Design the large gear on the input of a robot's base reducer.

- Datum: the upper end face of the reducer's hollow input, Ø94 outside, bore 66, with six M5 threads on an 84 mm circle.
- Driving pinion: 24 teeth, module 2, 20° pressure angle, axis 104 mm away; its teeth lie 3.5 to 25 mm above the datum.
- Upper support: a 6814 bearing (70 × 90 × 10), 23 to 33 mm above the datum.
- A fixed Ø60 cable tube passes through the middle.
- Room: a Ø172 chamber with its roof at 23 mm.
- Load: 65 N m at peak, reversing (2,400 N m at the joint, divided by 36.75). Speed 980 rpm.
- Runs in grease. Backlash shows at the tool.
- 200 a year.

A centre distance of 104 mm with a 24-tooth pinion fixes 2 × 104 / 2 − 24 = 80 teeth. The tip circle is 164 mm, 4 mm clear of the chamber.

The peak puts 65 / 0.08 = 813 N on the teeth. Over a 17.5 mm face that is about 55 MPa at the root, so wear and accuracy decide the material. I take 16MnCr5: turned from tube, hobbed, case-hardened, then ground on flanks, register and bearing seat.

The gear centres itself with a 4 mm deep register over the Ø94 input. Six M5 screws hold it, their heads sunk in 7 mm counterbores so that nothing stands up under the roof. The teeth run from 4 to 21.5 mm, inside the pinion's width.

Above them a short hub, ground to Ø70.01, is a light press fit in the bearing's inner ring. The 64 mm bore leaves 2 mm round the standing tube and a 3 mm wall under the bearing.

The part in CadQuery (millimetres):

```python
"""Centre gear."""

import math
import cadquery as cq

LEAD = 0.5  # chamfer at seats and spigots
BEARING_FIT = 0.01  # mean interference of a ring that turns with its seat: k5 on a shaft
CLEAR = {5: 5.5}


def chamfered(points):
    """The corners of a turned outline of (diameter, z) or (diameter, z, chamfer), as (radius, z)."""
    corners, out = [cq.Vector(p[0] / 2, p[1]) for p in points], []
    for k, point in enumerate(points):
        here, sides = corners[k], (corners[k - 1], corners[(k + 1) % len(points)])
        out += [here + (side - here).normalized() * point[2] for side in sides] if len(point) > 2 else [here]
    return [(p.x, p.y) for p in out]


def journal(d):
    return round(d + BEARING_FIT, 3)


BACKLASH = 0.08  # thinning of each tooth
PRESSURE_ANGLE = 20


def flank(module, teeth):
    """One side of an involute tooth, root to tip, as (radius, angle from the tooth's middle)."""
    pitch, angle = module * teeth / 2, math.radians(PRESSURE_ANGLE)
    base, root, tip = pitch * math.cos(angle), pitch - 1.25 * module, pitch + module
    roll = lambda r: math.acos(min(1, base / r))
    half = lambda r: (math.pi * module / 2 - BACKLASH) / (2 * pitch) + math.tan(angle) - angle - math.tan(roll(r)) + roll(r)
    return [(r, half(r)) for r in (root + (tip - root) * k / 5 for k in range(6))]


def toothed(sketch, module, teeth):
    """Draws a spur gear's outline, with a tooth on +x."""
    side, step = flank(module, teeth), 2 * math.pi / teeth
    at = lambda r, a: (r * math.cos(a), r * math.sin(a))
    sketch = sketch.moveTo(*at(side[0][0], -side[0][1]))
    for k in range(teeth):
        rise, fall = [at(r, k * step - a) for r, a in side], [at(r, k * step + a) for r, a in side[::-1]]
        sketch = (
            sketch.spline(rise[1:], includeCurrent=True)
            .threePointArc(at(side[-1][0], k * step), fall[0])
            .spline(fall[1:], includeCurrent=True)
        )
        if k < teeth - 1:
            sketch = sketch.lineTo(*at(side[0][0], (k + 1) * step - side[0][1]))
    return sketch.close()


BEARINGS = {"6814": (70, 90, 10)}
J1_INPUT_D = 94
J1_INPUT_SCREWS = (84, 6)
MODULE, TEETH = 2, 80
Z0, Z1 = 4, 21.5  # where the teeth begin and end along the piece
TIP = MODULE * (TEETH + 2)
CENTRE_BORE = 64
CENTRE_SHOULDER, (CENTRE_HUB, CENTRE_SEAT, CENTRE_HUB_LENGTH) = 23, BEARINGS["6814"]  # its hub runs in a bearing in the turret
CENTRE_BLANK = [
    (CENTRE_BORE, 0, LEAD),
    (J1_INPUT_D, 0),
    (J1_INPUT_D, -4, LEAD),
    (108, -4, LEAD),
    (108, Z0),
    (TIP, Z0, LEAD),
    (TIP, Z1, LEAD),
    (73, Z1),
    (73, CENTRE_SHOULDER),
    (journal(CENTRE_HUB), CENTRE_SHOULDER),
    (journal(CENTRE_HUB), CENTRE_SHOULDER + CENTRE_HUB_LENGTH, LEAD),
    (CENTRE_BORE, CENTRE_SHOULDER + CENTRE_HUB_LENGTH, LEAD),
]

blank = cq.Workplane("XZ").polyline(chamfered(CENTRE_BLANK)).close().revolve(360, (0, 0), (0, 1))

# The gaps between the teeth
gaps = toothed(cq.Workplane("XY", origin=(0, 0, Z0)).circle(TIP / 2 + 2), MODULE, TEETH).extrude(Z1 - Z0)
gear = blank.cut(gaps)

# Input screws
screw_circle, screw_count = J1_INPUT_SCREWS
gear = (
    gear.copyWorkplane(cq.Workplane("XY", origin=(0, 0, Z1)))
    .polarArray(screw_circle / 2, 0, 360, screw_count)
    .cboreHole(CLEAR[5], 10, 7)
)

result = gear
```
